- The fixed part of a small brushless motor: it holds the bearings and the wound core, and bolts to an arm.
- Datum: the axis, with the underside at z = 0.
- Two ball bearings, 2 x 5 x 2.5 mm. The shaft needs the lower one's underside at z = 1.6 and the upper one's top at z = 10.4.
- A 4 mm E-clip goes on the shaft below the lower bearing, pushed in sideways from 2.2 mm off the axis.
- Core: from z = 3.9 to 9.9, bore 6.84 mm with a flat 3.12 mm from the axis. Its underside is bare, to stand on, out to 8 mm across; insulation begins there. Its coils hang down to z = 3.05.
- Arm: three M2 screws from below on a 12 mm circle, up to 1.9 mm deep. They take three of four places 90 degrees apart; which one stays empty differs between arms.
- Three leads, each 1.5 mm thick, pass down beside the base at 45 degrees to the screws.
- 6 N of pull upward, 0.07 N m of torque, up to 40,700 rpm.
- 2,000 a year.

Both bearing seats must share one axis at 40,700 rpm, so this is a turned piece, in 7075-T6, with the flat, scallops and threads milled after.

- A step between the bearings takes the 6 N from the lower one. Each seat has an undercut, so that the bearing reaches its shoulder. Seats are 4.99 mm for a light press.
- The tube is 6.8 mm across, with a flat that keys the core. The torque puts about 20 N on the bond at its surface. Where the flat passes an undercut only 0.5 mm of wall is left.
- The flange is 16 mm across and 2.5 mm thick, which holds the thread and stays 0.55 mm below the coils.
- An 8.6 mm recess lets the E-clip slide in sideways.
- Four scallops lighten the flange, and the leads pass through one of them.

The model, in CadQuery:

```python
"""Motor base."""

import cadquery as cq

MOUNT_R = 6
BASE_D, BASE_T = 16, 2.5
SCALLOP_R, SCALLOP_AT = 3.5, 9
TUBE_D, TUBE_TOP, COLLAR_D = 6.8, 10.4, 7.8
FLAT_AT = 3.1  # a flat on the tube keys the core
BEARING_D = 5
BEARING_W = 2.5
BEARING_Z, BEARING_PRESS = (1.6, TUBE_TOP - BEARING_W), 0.01
UNDERCUT_D, UNDERCUT_W = 5.2, 0.5  # lets each bearing reach its shoulder
STEP_BORE, CLIP_ROOM = 4.2, 8.6
CORE_Z = 3.9
EDGE_BREAK = 0.2


def turned(profile):
    """A solid of revolution about z, from points (radius, z)."""
    return cq.Workplane("XZ").polyline(profile).close().revolve(360, (0, 0), (0, 1))


low, high = BEARING_Z[0] + BEARING_W, BEARING_Z[1]
seat, undercut, c = (BEARING_D - BEARING_PRESS) / 2, UNDERCUT_D / 2, EDGE_BREAK
base = turned([
    (CLIP_ROOM / 2, 0), (BASE_D / 2, 0), (BASE_D / 2, BASE_T), (COLLAR_D / 2, BASE_T), (COLLAR_D / 2, CORE_Z), (TUBE_D / 2, CORE_Z),
    (TUBE_D / 2, TUBE_TOP - c), (TUBE_D / 2 - c, TUBE_TOP), (seat + c, TUBE_TOP), (seat, TUBE_TOP - c),
    (seat, high + UNDERCUT_W), (undercut, high + UNDERCUT_W), (undercut, high), (STEP_BORE / 2, high),
    (STEP_BORE / 2, low), (undercut, low), (undercut, low - UNDERCUT_W), (seat, low - UNDERCUT_W),
    (seat, BEARING_Z[0] + c), (seat + c, BEARING_Z[0]), (CLIP_ROOM / 2, BEARING_Z[0]),
])
base = base.cut(
    cq.Workplane("XY", origin=(FLAT_AT, 0, CORE_Z)).box(TUBE_D, TUBE_D, TUBE_TOP, centered=(False, True, False))
)
base = base.cut(cq.Workplane("XY").polarArray(SCALLOP_AT, 45, 360, 4).circle(SCALLOP_R).extrude(BASE_T))
base = base.cut(cq.Workplane("XY").polarArray(MOUNT_R, 0, 360, 4).circle(1).extrude(BASE_T))  # M2

result = base
```
